- Driven wheel between a 400 W servo motor and the pinion shaft that rolls a robot's forearm.
- Mates with a 28-tooth spur gear, module 1.25, 20° pressure angle; centre distance 56.25 mm.
- Shaft: 12 mm, with a 4 × 4 × 10 mm key and an M8 end thread. A lock nut 9.2 mm long on an 18 × 2.5 mm washer clamps the wheel.
- Datum: the inner ring of the shaft's bearing, which the wheel must press on.
- From there, a keeper plate with a 30 mm bore and its screw heads fill the first 9 mm. The mating teeth lie at 10 to 20 mm, and a housing wall stands at 28 mm. On the shaft, the key lies at 2 to 12 mm and the thread at 13.5 to 27 mm.
- The housing pocket is 83 mm across.
- Torque: 2.8 N m steady, 6.4 N m peak, at up to 2,160 rpm in oil, reversing constantly.
- 600 a year.

The centre distance fixes the tooth count: 2 × 56.25 / 1.25 - 28 = 62. Over the tips that makes 80 mm, which leaves 1.5 mm all round in the pocket.

The 10 mm face matches the mating gear. Peak torque puts only 6.4 / 0.03875 = 165 N on the teeth, so wear from constant reversing matters more than strength. That calls for 16MnCr5, hobbed, case-hardened and ground in the bore, so that the teeth run true. Each tooth is thinned slightly for backlash.

Axial room shapes the rest. A 19 mm hub, 10 mm long, passes through the keeper's bore to the bearing ring and holds the teeth 1 mm clear of the screw heads. On the other side, washer and nut need 11.7 mm, but only 8 mm remain before the wall. A 20 mm recess, 5.5 mm deep, therefore sinks them into the wheel. The remaining 14.5 mm of bore carries the broached keyway along the whole key.

CAD program (build123d, mm):

```python
"""J4 shaft gear. The bearing's inner ring lies at z = 40, and the brief's distances count from there toward z = 0, the motor's flange."""

import math
from typing import NamedTuple
from build123d import *

X, Y, Z = Vector(1, 0, 0), Vector(0, 1, 0), Vector(0, 0, 1)
SHOULDER_AHEAD, SHOULDER_HIGH = 150, 525
UPPER_ARM_LENGTH = 790
SHOULDER = Vector(SHOULDER_AHEAD, 0, SHOULDER_HIGH)
ELBOW = SHOULDER + Z * UPPER_ARM_LENGTH
LEAD = 0.5
PITCH = {3: 0.5, 4: 0.7, 5: 0.8, 6: 1, 8: 1.25, 10: 1.5, 12: 1.75}  # ISO 261
CLEARANCE = {3: 3.4, 4: 4.5, 5: 5.5, 6: 6.6, 8: 9, 10: 11, 12: 13.5}  # ISO 273
COUNTERBORE = {3: 6.5, 4: 8, 5: 10, 6: 12, 8: 15, 10: 18, 12: 20}
KEYS = {12: (4, 4, 2.5, 10), 14: (5, 5, 3, 18), 19: (6, 6, 3.5, 25), 24: (8, 7, 4, 32)}  # DIN 6885, by shaft: width, height, seat depth, length


def plane(origin, out, x_dir=None):
    """A working face through origin that looks toward out."""
    return Plane(origin, x_dir=x_dir if x_dir is not None else Y if abs(out.X) > 0.5 else X, z_dir=out)


def polar(radius, angle):
    return radius * math.cos(math.radians(angle)), radius * math.sin(math.radians(angle))


def circle_of(diameter, count, start=0):
    return [polar(diameter / 2, start + 360 * k / count) for k in range(count)]


def corners(width, height, x=0, y=0):
    return [(x + i * width / 2, y + j * height / 2) for i, j in ((-1, -1), (1, -1), (1, 1), (-1, 1))]


class Bore(NamedTuple):
    """A stepped bore under a face. Steps are (diameter, depth), and (diameter, depth, lead-in) where something fits."""
    face: Plane
    steps: list
    above: float = 0  # metal that stands over the face
    spots: list = [(0, 0)]


class Screws(NamedTuple):
    """A pattern of ISO 4762 screws. The heads bear on face, and the thread begins grip below it."""
    face: Plane
    spots: list
    size: int
    length: int
    grip: float
    sunk: float = 0  # depth of the counterbore
    past: float = 0  # more depth, where the tap goes through

    @property
    def places(self):
        return [self.face.location * Pos(x, y) for x, y in self.spots]

    @property
    def thread_depth(self):
        return self.length - self.grip + 2 * PITCH[self.size] + self.past

    @property
    def drill_depth(self):
        return self.thread_depth + 2 * PITCH[self.size]


class Motor(NamedTuple):
    """An AC servo motor. Its flange lies on z = 0 and its shaft points to +z."""
    square: float
    corner: float
    flange: float
    pilot: float
    pilot_high: float
    bolt_circle: float
    screw: int
    shaft: int
    shoulder: float
    shaft_end: float
    end_screw: int
    stator: float
    brake: float
    encoder: float
    grams: int


class Gear(NamedTuple):
    """A spur gear: its teeth from start to end, and the blank's profile as (radius, z)."""
    module: float
    teeth: int
    start: float
    end: float
    bore: float
    profile: list


class Stage(NamedTuple):
    """A small motor, its spur pair and the hypoid pinion that they turn. Lengths count from the motor's flange."""
    motor: Plane
    shaft: Vector
    driver: Gear
    driven: Gear
    front: float  # shoulder of the front bearing
    tip: float
    head: float  # pitch diameter of the hypoid pinion
    needle: tuple  # the front bearing

    @property
    def rotor(self):
        return plane(self.motor.origin, self.motor.z_dir, self.shaft - self.motor.origin)

    @property
    def pinion(self):
        back = (self.motor.origin - self.shaft).rotate(Axis((0, 0, 0), self.motor.z_dir), 180 / self.driven.teeth)
        return plane(self.shaft, self.motor.z_dir, back)

    @property
    def seat(self):
        return plane(self.shaft, self.motor.z_dir)


def stepped(outside, inside=None, edge=LEAD):
    """A turned profile as (radius, z) from runs (diameter, from, to), with every outer corner chamfered."""
    inside = inside or [(0, outside[0][1], outside[-1][2])]
    points = [(d / 2, z) for d, *span in outside for z in span] + [(d / 2, z) for d, *span in inside for z in span][::-1]
    profile = []
    for a, b, c in zip(points[-1:] + points, points, points[1:] + points[:1]):
        convex = (b[0] - a[0]) * (c[1] - b[1]) - (b[1] - a[1]) * (c[0] - b[0]) > 0
        if convex and b[0] and min(math.dist(a, b), math.dist(b, c)) > 2 * edge:
            profile += [tuple(u + (v - u) * edge / math.dist(b, end) for u, v in zip(b, end)) for end in (a, c)]
        else:
            profile.append(b)
    return profile


SMALL = Motor(60, 77, 7, 50, 3, 70, 4, 14, 4, 29, 5, 80, 30, 28, 1700)
PINION_BEARING = (12, 37, 12)
J4_NEEDLE_BEARING = (20, 26, 12)
J1_INPUT_TOP = 349
J1_WHEEL_TEETH = 110
J1_WHEEL = plane(Z * J1_INPUT_TOP, Z, Vector(*polar(1, 90 + 180 / J1_WHEEL_TEETH)))
STAGE_WALL = 12
STAGE_TEETH = (20, 30)
STAGE_FLOOR = 40
NUT_RECESS = (20, 25.5)
J4_PINION_HEAD = 15


def motor_gear(module, teeth):
    start, end = STAGE_TEETH
    return Gear(module, teeth, start, end, SMALL.shaft, stepped([(26, SMALL.shoulder, start), (module * (teeth + 2), start, end)], [(SMALL.shaft, SMALL.shoulder, end)]))


def shaft_gear(module, teeth):
    start, end = STAGE_TEETH
    return Gear(module, teeth, start, end, PINION_BEARING[0], stepped([(module * (teeth + 2), start, end), (19, end, STAGE_FLOOR)],
                                                                      [(NUT_RECESS[0], start, NUT_RECESS[1]), (PINION_BEARING[0], NUT_RECESS[1], STAGE_FLOOR)]))


def centres(driver, driven):
    return driver.module * (driver.teeth + driven.teeth) / 2


J4_GEARS = (motor_gear(1.25, 28), shaft_gear(1.25, 62))
SHELF = 95
J4_PINION_X, J4_OFFSET = 152, 28
J4_SHAFT = ELBOW + Vector(J4_PINION_X, J4_OFFSET, SHELF - STAGE_WALL)
J4 = Stage(plane(J4_SHAFT - X * centres(*J4_GEARS), Z), J4_SHAFT, *J4_GEARS, 94, 119, J4_PINION_HEAD, J4_NEEDLE_BEARING)
BACKLASH = 0.06
CENTRE_SCREWS = Screws(J1_WHEEL.offset(13), circle_of(97, 6), 5, 20, 13, 6)


def set_in(points, inset):
    """An outline, counter-clockwise, with every side moved inward."""
    area = sum(a[0] * b[1] - a[1] * b[0] for a, b in zip(points, points[1:] + points[:1]))
    ring = [Vector(*p) for p in (points if area > 0 else points[::-1])]
    inward = [Z.cross(b - a).normalized() for a, b in zip(ring, ring[1:] + ring[:1])]
    return [tuple(p + (m + n) * (inset / (1 + m.dot(n))))[:2] for p, m, n in zip(ring, inward[-1:] + inward, inward)] if inset else [tuple(p)[:2] for p in ring]


def sketch(face, points, radius=0, inset=0):
    with BuildSketch(face) as outline:
        Polygon(*set_in(points, inset), align=None)
        if radius:
            fillet(outline.vertices(), radius)
    return outline.sketch


def through(face, points, mode=Mode.ADD, inset=0):
    """An outline extruded through everything."""
    extrude(sketch(face, points, inset=inset), amount=1000, both=True, mode=mode)


def revolved(profile, axis=Plane.XY):
    with BuildPart() as body:
        revolve(sketch(Plane.XZ, profile), axis=Axis.Z)
    return body.part.moved(axis.location)


def within(frame, face):
    """A face of the product, in the coordinates of the piece that stands at frame."""
    place = frame.location if isinstance(frame, Plane) else Location(frame)
    return Plane(place.inverse() * face.location)


def cut_round(frame, face, spots, profile):
    cutter = revolved([p for p, q in zip(profile, profile[1:] + profile[:1]) if p != q])
    with Locations(*[within(frame, face).location * Pos(*spot) for spot in spots]):
        add(cutter, mode=Mode.SUBTRACT)


def bore(frame, *bores):
    for hole in bores:
        profile, top = [(0, hole.above)], hole.above
        for diameter, depth, *lead in hole.steps:
            r = diameter / 2
            profile += [(r + lead[0], top), (r, top - lead[0]), (r, -depth)] if lead else [(r, top), (r, -depth)]
            top = -depth
        cut_round(frame, hole.face, hole.spots, profile + [(0, top)])


def clearance(screws):
    head = [(COUNTERBORE[screws.size], 0)] if screws.sunk else []
    return Bore(screws.face, head + [(CLEARANCE[screws.size], screws.grip)], screws.sunk, screws.spots)


def drill(frame, *patterns):
    bore(frame, *map(clearance, patterns))


def flank(module, teeth, count, backlash=BACKLASH):
    """One side of a 20 degree involute tooth from root to tip, as (radius, degrees from the tooth's middle)."""
    pitch, pressure = module * teeth / 2, math.radians(20)
    base, root, tip = pitch * math.cos(pressure), pitch - 1.25 * module, pitch + module
    low = max(base, root)
    points = []
    for radius in [root] * (base > root + 0.05) + [low + (tip - low) * k / (count - 1) for k in range(count)]:
        roll = math.acos(min(base / radius, 1))
        points.append((radius, math.degrees((math.pi / 2 - backlash) / teeth + math.tan(pressure) - pressure - math.tan(roll) + roll)))
    return points


def keyway_top(shaft):
    _, high, seat, _ = KEYS[shaft]
    return shaft / 2 - seat + high + 0.3


def toothed_outline(gear, backlash=BACKLASH):
    side, step = flank(gear.module, gear.teeth, 3, backlash), 360 / gear.teeth
    with BuildSketch() as outline:
        with BuildLine(mode=Mode.PRIVATE) as tooth:
            rising, falling, following = ([polar(r, middle + way * a) for r, a in side] for middle, way in ((0, -1), (0, 1), (step, -1)))
            ThreePointArc(*rising[-3:])
            Line(rising[-1], falling[-1])
            ThreePointArc(*falling[-3:])
            Polyline(*falling[-3::-1], *following[:-2])
        make_face([edge for place in PolarLocations(0, gear.teeth).local_locations for edge in tooth.line.moved(place).edges()])
    return outline.sketch


gear = J4.driven
keyed = True

side = flank(gear.module, gear.teeth, 3)
rim, tip = side[0][0] - gear.module / 4, side[-1][0]
with BuildPart() as wheel:
    with BuildSketch(Plane.XY.offset(gear.start)):
        add(toothed_outline(gear))
        Circle(rim, mode=Mode.SUBTRACT)
    extrude(amount=gear.end - gear.start, dir=Z)
    with BuildPart():
        revolve(sketch(Plane.XZ, [(rim if tip - LEAD <= r <= tip else r, z) for r, z in gear.profile if r != tip]), axis=Axis.Z)
        if keyed:
            through(Plane.XY, corners(keyway_top(gear.bore), KEYS[gear.bore][0], keyway_top(gear.bore) / 2), Mode.SUBTRACT)
        else:
            drill(J1_WHEEL, CENTRE_SCREWS)

result = wheel.part
```
